This cheek ties the shoulder drive of a robot arm to its turret, 60 a year. Origin on the shoulder axis, in the joint's middle plane: x forward, y up, z outward.

- Drive output face at z = 54: a 108 mm sleeve to centre on, eight M8 on an 84 mm circle, and two 8 mm dowels on the same circle that stand out 10 mm. A 143 mm ring round it, 2.5 mm further back, turns relative to the cheek, as does the arm's housing, whose flank is at z = 35.
- Turret: a flat at z = 36 above a ledge at y = -146. M10 threads at x = -184 and -60, y = -129 and -99; 8 mm dowels at the same x, y = -114.
- Two leads, 7 and 8 mm thick, leave the turret at (-122, -107) and enter the drive's hollow centre. Each has an 11 mm connector, 39 mm long, to be reached from outside under a sealed cover.
- The arm swings from 50° below straight ahead, up and over to 179°. Just beyond each end, an M8 screw head on the housing's flank, which stands out to z = 43, meets the cheek's edge as a stop: 140 mm from the axis at the low end, 129 mm at the other.

Peak torque is 840 N m. Outdoors, IP65.

All 840 N m go from the output's screws to the four M10. These lie 64 mm from their common centre, so each takes 840 / (4 × 0.064) = 3.3 kN, which friction and the two dowels share.

I mill the cheek from a 42 mm thick block of 6061-T6, from z = 36 to 78. Inside, a 144 mm pocket clears the turning ring, and a 2 mm deep recess centres on the sleeve. A 12 mm web remains for the M8 screws. The dowel holes in it are 8.2 mm, since the sleeve already centres. The rim round the pocket is 10 mm thick.

The outer side is the cable room: a 112 mm round pocket over the screw heads, and a 28 mm wide channel from there to a 25 mm hole at the turret. Part of the channel is widened to 32 mm, so both connectors lie side by side. The land round it has nine M4 threads for the covers.

The foot ends at y = -145.8, 0.2 mm above the turret's ledge. The dowels already set the cheek's height, with only 0.03 mm of play in their holes, so a foot that is meant to touch the ledge keeps the cheek off them as soon as it comes out slightly too low. The M10 heads are sunk, with 20 mm of metal under them.

The model, in CadQuery:

```python
"""Shoulder drive cheek."""

from math import asin, atan2, cos, degrees, hypot, radians, sin, tan
import cadquery as cq

PITCH = {3: 0.5, 4: 0.7, 5: 0.8, 6: 1, 8: 1.25, 10: 1.5, 12: 1.75}
CLEAR = {3: 3.4, 4: 4.5, 5: 5.5, 6: 6.6, 8: 9, 10: 11, 12: 13.5}
COUNTERBORE = {3: 6.5, 4: 8, 5: 10, 6: 11, 8: 15, 10: 18}
LEAD = 0.5  # lead-in chamfer
DOWEL_SLIP, DOWEL_ROOM = 0.03, 0.2  # the second where a pilot centres, so that any drive fits any link
HEAD_STEP = 476
CHEEK_CABLE_D = 25
SHOULDER_AHEAD, SHOULDER_Z, SHOULDER_R = 122, 622, 82
CHEEK_BOLTS, CHEEK_DOWELS, CHEEK_CABLE_Z = [(y, z) for y in (-62, 62) for z in (493, 523)], ((-62, 508), (62, 508)), 515
CHEEK_IN = 36
OUTPUT_Z = 54
WEB = 12
SHOULDER_OUT = 78
COVER_SCREWS = [(-155, -82), (-155, -122), (-104, -130)]
CAP_CIRCLE = 138

# The large joint drive
SLEEVE = 108
NECK = 143  # diameter of the retainer, and of what carries it
OUT_CIRCLE, OUT_BOLTS, OUT_BOLT = 84, 8, 8
TUBE_D = 26
ROOM = -2  # floor of the driven piece's recess
DOWEL = OUT_BOLT, 2 * OUT_BOLT + 4  # diameter and length; half of it stands in the hub


def corded(circles, z):
    """The outline of a cord laid anticlockwise round circles (x, y, r); it passes a circle of negative r on the other side."""
    runs = []
    for (x0, y0, r0), (x1, y1, r1) in zip(circles, circles[1:] + circles[:1]):
        heading = atan2(y1 - y0, x1 - x0) - asin((r1 - r0) / hypot(x1 - x0, y1 - y0))
        dx, dy = sin(heading), -cos(heading)
        runs.append(((x0 + dx * r0, y0 + dy * r0), (x1 + dx * r1, y1 + dy * r1)))
    cord = cq.Workplane("XY", origin=(0, 0, z)).moveTo(*runs[0][0])
    for (_, end), (following, _) in zip(runs, runs[1:] + runs[:1]):
        cord = cord.lineTo(*end).tangentArcPoint(following, relative=False)
    return cord.close()


def polar(r, angle):
    return r * cos(radians(angle)), r * sin(radians(angle))


def sink(part, points, z, *profile):
    """Takes a round hollow of (r, z) corners out of the part, at each point."""
    tool = cq.Workplane("XZ").polyline(profile).close().revolve(360, (0, 0, 0), (0, 1, 0))
    for x, y in points:
        part = part.cut(tool.translate((x, y, z)))
    return part


def tap(part, points, z, m, reach):
    """A blind thread for a screw that goes in by reach, with the tap drill's hole and point under it."""
    core, depth = (m - PITCH[m]) / 2, reach + 2 * PITCH[m]
    floor = depth + 2 * PITCH[m]
    return sink(part, points, z, (0, 0), (m / 2, 0), (m / 2, -depth), (core, -depth), (core, -floor),
                (0, -floor - core * tan(radians(31))))


def ream(part, points, z, d, depth):
    """A blind reamed hole, upward from z, with the drill's hole and point above it."""
    core = round(d - 0.25, 1) / 2
    return sink(part, points, z, (0, 0), (d / 2, 0), (d / 2, depth), (core, depth), (core, depth + 0.5),
                (0, depth + 0.5 + core * tan(radians(31))))


def output_room(part, z, web, rim):
    """Room for the retainer, down to the rim, then pilot and cable bore, in the piece that a cartridge turns."""
    room, way = (NECK + 1) / 2, TUBE_D / 2 + 2
    return sink(part, [(0, 0)], z, (0, web), (way, web), (way, 0), (SLEEVE / 2, 0), (SLEEVE / 2, ROOM + LEAD),
                (SLEEVE / 2 + LEAD, ROOM), (room, ROOM), (room, rim - z), (0, rim - z))


FOOT_GAP = 0.2  # above the turret's ledge, so that the dowels alone set the cheek's height
CHEEK_FOOT = HEAD_STEP - SHOULDER_Z + FOOT_GAP
SHOULDER_CHEEK = [(0, 0, SHOULDER_R), (-112, -28, -32), (-190, -82, 8), (-192, CHEEK_FOOT + 6, 6), (6, CHEEK_FOOT + 10, 10), (58, -105, -36)]
CHEEK_CABLE = (-SHOULDER_AHEAD, CHEEK_CABLE_Z - SHOULDER_Z)
CHEEK_WAY_ANGLE, CHEEK_POCKET, CHEEK_POCKET_Z = degrees(atan2(CHEEK_CABLE[1], CHEEK_CABLE[0])), (62, 122), OUTPUT_Z + WEB - 2.5
CHEEK_GRIP = 20

cheek_bolts = [(-y - SHOULDER_AHEAD, z - SHOULDER_Z) for y, z in CHEEK_BOLTS]
# For the turret's dowels, which keep the drive in line with the bearing on the joint's other side
cheek_dowels = [(-y - SHOULDER_AHEAD, z - SHOULDER_Z) for y, z in CHEEK_DOWELS]
cap_screws = [polar(CAP_CIRCLE / 2, 5 + 60 * k) for k in range(6)]

p = corded(SHOULDER_CHEEK, CHEEK_IN).extrude(SHOULDER_OUT - CHEEK_IN).faces(">Z").edges().chamfer(1)

# for the cable
way = (
    cq.Workplane("XY", origin=(0, 0, OUTPUT_Z + WEB))
    .circle(56)
    .extrude(SHOULDER_OUT)
    .union(corded([(0, 0, 14), (*CHEEK_CABLE, 14)], OUTPUT_Z + WEB).extrude(SHOULDER_OUT))
    .edges("|Z")
    .filter(lambda e: abs(hypot(e.Center().x, e.Center().y) - 56) < 0.01 and e.Center().x < 0)
    .fillet(8)
)
# for two connectors
pocket = (
    cq.Workplane("XY", origin=(0, 0, CHEEK_POCKET_Z))
    .center(sum(CHEEK_POCKET) / 2, 0)
    .rect(CHEEK_POCKET[1] - CHEEK_POCKET[0], 32)
    .extrude(SHOULDER_OUT)
    .edges("|Z")
    .fillet(7.5)
    .rotate((0, 0, 0), (0, 0, 1), CHEEK_WAY_ANGLE)
)
p = p.cut(way).cut(pocket)

p = output_room(p, OUTPUT_Z, WEB, CHEEK_IN)
p = (
    p.faces(">Z")
    .workplane(origin=(0, 0, 0))
    .polarArray(OUT_CIRCLE / 2, 180 / OUT_BOLTS, 360, OUT_BOLTS)
    .circle(CLEAR[OUT_BOLT] / 2)
    .cutThruAll()
    .pushPoints([(OUT_CIRCLE / 2, 0), (-OUT_CIRCLE / 2, 0)])
    .circle((DOWEL[0] + DOWEL_ROOM) / 2)
    .cutThruAll()
    .pushPoints([CHEEK_CABLE])
    .circle(CHEEK_CABLE_D / 2)
    .cutThruAll()
    .pushPoints(cheek_bolts)
    .cboreHole(CLEAR[10], COUNTERBORE[10], SHOULDER_OUT - CHEEK_IN - CHEEK_GRIP)
)
p = ream(p, cheek_dowels, CHEEK_IN, DOWEL[0] + DOWEL_SLIP, DOWEL[1] / 2 + 1)
p = tap(p, cap_screws + COVER_SCREWS, SHOULDER_OUT, 4, 8.5)

result = p
```
